To count turns, a coil winder has a slotted disc, 64 mm across and 1 mm thick, that must turn with the 19 mm spindle at up to 6,000 rpm without slipping; design what carries it. With the end face of the brake's 32 mm hub as datum, the disc's near face lies 12 mm along the shaft, a flat 9 mm from the axis runs from 2 to 10 mm, and the arms of the optical sensors reach to 26 mm from the axis from 6 mm onward. The disc has a 19.2 mm bore and three 3.4 mm holes on a 28 mm circle, nothing but its own inertia loads the joint, and 500 are wanted yearly.

The disc is too thin to hold itself square on a shaft, so it gets a hub with a broad face. It is turned from 6061, 38 mm across and 12 mm long, and anodised. At that length it butts against the brake's hub, which puts the disc in its plane between the sensor arms without measuring.

Three M3 threads on the 28 mm circle take the disc. The 38 mm diameter leaves 3.5 mm of metal outside them and 3 mm inside, and stays 7 mm clear of the sensor arms.

One M4 set screw at mid-length presses on the shaft's flat. With only a light disc to turn, that is enough, and the bore needs no keyway. From the flat to the rim is 19 − 9 = 10 mm, so a screw 10 mm long ends flush and nothing sticks out at 6,000 rpm.

The part in CadQuery (millimetres):

```python
"""Counter hub."""

from math import cos, radians, sin
import cadquery as cq


def polar(r, angle, about=(0, 0)):
    return about[0] + r * cos(radians(angle)), about[1] + r * sin(radians(angle))


def circle_of(d, count, start=45, about=(0, 0)):
    return [polar(d / 2, start + k * 360 / count, about) for k in range(count)]


TAIL_D = 19
DISC_HOLES = circle_of(28, 3, 60)
DISC_HUB = (38, 12)

d, length = DISC_HUB
hub = (
    cq.Workplane("XY")
    .circle(d / 2)
    .circle(TAIL_D / 2)
    .extrude(length)
    .edges("%CIRCLE")
    .chamfer(0.5)
    .faces(">Z")
    .workplane(origin=(0, 0, length))
    .pushPoints(DISC_HOLES)
    .hole(3)
)
radial = cq.Workplane("YZ", origin=(0, 0, length / 2)).circle(4 / 2).extrude(d / 2)

result = hub.cut(radial)
```
